The last gear of a robot's forearm roll drive turns the forearm itself, with cables passing through its centre. Take the bearing's inner face as 0, positive into the gearbox.

- Forearm, ending at −0.2: 28 mm H7 bore, 8 mm deep, its first 1.9 mm opened to 30.3 mm for a 28 × 1.5 O-ring that keeps the grease from the cables; eight M5 threads on a 40 mm circle, first at 22.5°, starting at −22 below 5.5 mm holes; a 4 mm dowel at radius 20, angle 0°, standing 6 mm out.
- Bearing inner ring: 60 mm bore, 73.7 mm outside. This gear clamps it.
- Standing bearing retainer: 82 mm bore, from 0 to 4.
- Pinion: 18 teeth, module 1, 25°, 62 mm away, teeth from 4.5 to 16.
- Wheel on the pinion's shaft: 78 mm outside, from 16 to 24. It passes over this gear's face.
- Shaft seal 28 × 40 × 7, from 26 to 33, pushed on from the far end.
- Standing cable liner: 20.5 mm outside.
- Peak 100 N m, 420°/s, greased. 800 a year.

Gear, clamp and seal track lie on one axis, so they are one piece of 16MnCr5, hobbed and case-hardened. Pilot and seal track are ground afterwards.

The 62 mm distance gives 106 teeth. They start at 4.5 mm, 0.5 mm clear of the retainer, and are 10.5 mm wide. Peak force is 100 N m / 53 mm = 1.9 kN.

A 70 mm collar presses on the bearing's inner ring only. Eight sunk M5 screws clamp it; at 10 kN each and a friction of 0.12, the ring's face, at a radius of about 32 mm, holds 8 × 10 × 32 × 0.12 = 307 N m. The heads end at 14.5 mm, 1.5 mm short of the wheel.

The 27.99 mm pilot alone centres the gear. The dowel enters a radial slot, 7 mm long, so it sets the angle without fighting the pilot.

A 28 mm tail runs to 32 mm for the seal, with a 2.5 mm cone to open the lip. The 22 mm bore clears the liner by 0.75 mm all round.

CAD program (CadQuery, mm):

```python
"""J4 output gear."""

import math
import cadquery as cq

LEAD_IN = 0.5
PUSH_FIT = 0.01  # comes off a ground journal or pilot that goes in by hand (g6)
CLEAR = {3: 3.4, 4: 4.5, 5: 5.5, 6: 6.6, 8: 9, 10: 11, 12: 13.5, 16: 18}
SINK = {3: 6, 4: 8, 5: 9.5, 6: 11, 8: 14, 10: 17.5, 12: 20}  # counterbores
DOWEL = (4, 12)


def polar(radius, angle):
    return (radius * math.cos(math.radians(angle)), radius * math.sin(math.radians(angle)))


J4_TEETH = 106
LOWER_ROW = (4.5, 15)
OUTPUT_HEADS = 9.5
OUTPUT_PILOT = 7
CLOCKING_SLOT = (7, DOWEL[0] + 0.06, 6.5)  # length, width, depth; an output gear is centred by its pilot alone, and clocked by one dowel in this radial slot
J4_WALL = 152
J4_BEARING = (60, 90, 13, 74.2, 4.9)
TAIL_SEAL = (28, 40, 7)
CABLE_BORE = 22
J4_GEAR_DOWEL = (20, 0)
TAIL_END = 120

BACKLASH = 0.05  # of the module, off each gear
MODULE = 1
PRESSURE_ANGLE = 25  # The last stage carries the axis' whole torque, and has the stouter teeth of 25 degrees.


def tooth_gaps(module, count, start, end, angle):
    """What the hob takes from a blank: involute teeth, one of them on +x."""
    pitch, angle = module * count / 2, math.radians(angle)
    base, root, beyond = pitch * math.cos(angle), pitch - 1.25 * module, pitch + 1.1 * module
    halfway = (root + beyond) / 2

    def flank(radius, middle, hand):
        pressure = math.acos(min(base / radius, 1))
        half = module * (math.pi / 2 - BACKLASH) / (2 * pitch) + math.tan(angle) - angle - math.tan(pressure) + pressure
        return polar(radius, middle + hand * math.degrees(half))

    step = 360 / count
    teeth = cq.Workplane("XY", origin=(0, 0, start)).moveTo(*flank(root, 0, -1))
    for k in range(count):
        middle = k * step
        if k:
            teeth = teeth.lineTo(*flank(root, middle, -1))
        teeth = (
            teeth.threePointArc(flank(halfway, middle, -1), flank(beyond, middle, -1))
            .lineTo(*flank(beyond, middle, 1))
            .threePointArc(flank(halfway, middle, 1), flank(root, middle, 1))
        )
    return teeth.close().moveTo(0, 0).circle(beyond + 1).extrude(end - start)


start, end = LOWER_ROW
top = J4_WALL - TAIL_END
pilot = (TAIL_SEAL[0] - PUSH_FIT) / 2
shoulder = (J4_BEARING[0] + 10) / 2
tip = MODULE * (J4_TEETH + 2) / 2
tail = TAIL_SEAL[0] / 2
bore = CABLE_BORE / 2
nose = (1.1, 2.5)  # depth and length of the lead-in on the upper end

# The turned blank, with a lead-in on each free end and mouth
blank = (
    cq.Workplane("XZ")
    .polyline([
        (pilot - LEAD_IN, -OUTPUT_PILOT),
        (pilot, -OUTPUT_PILOT + LEAD_IN),
        (pilot, 0),
        (shoulder, 0),
        (shoulder, start),
        (tip, start),
        (tip, end),
        (tail, end),
        (tail, top - nose[1]),
        (tail - nose[0], top),
        (bore + LEAD_IN, top),
        (bore, top - LEAD_IN),
        (bore, -OUTPUT_PILOT + LEAD_IN),
        (bore + LEAD_IN, -OUTPUT_PILOT),
    ])
    .close()
    .revolve(360, (0, 0, 0), (0, 1, 0))
)

piece = blank.cut(tooth_gaps(MODULE, J4_TEETH, start, end, PRESSURE_ANGLE))

# Screw holes and their counterbores
piece = (
    piece.copyWorkplane(cq.Workplane("XY", origin=(0, 0, end)))
    .polarArray(20, 22.5, 360, 8)
    .cboreHole(CLEAR[5], SINK[5], end - OUTPUT_HEADS)
)

# Clocking slot
length, width, depth = CLOCKING_SLOT
slot = cq.Workplane("XY").center(*J4_GEAR_DOWEL).slot2D(length, width).extrude(depth)

result = piece.cut(slot)
```
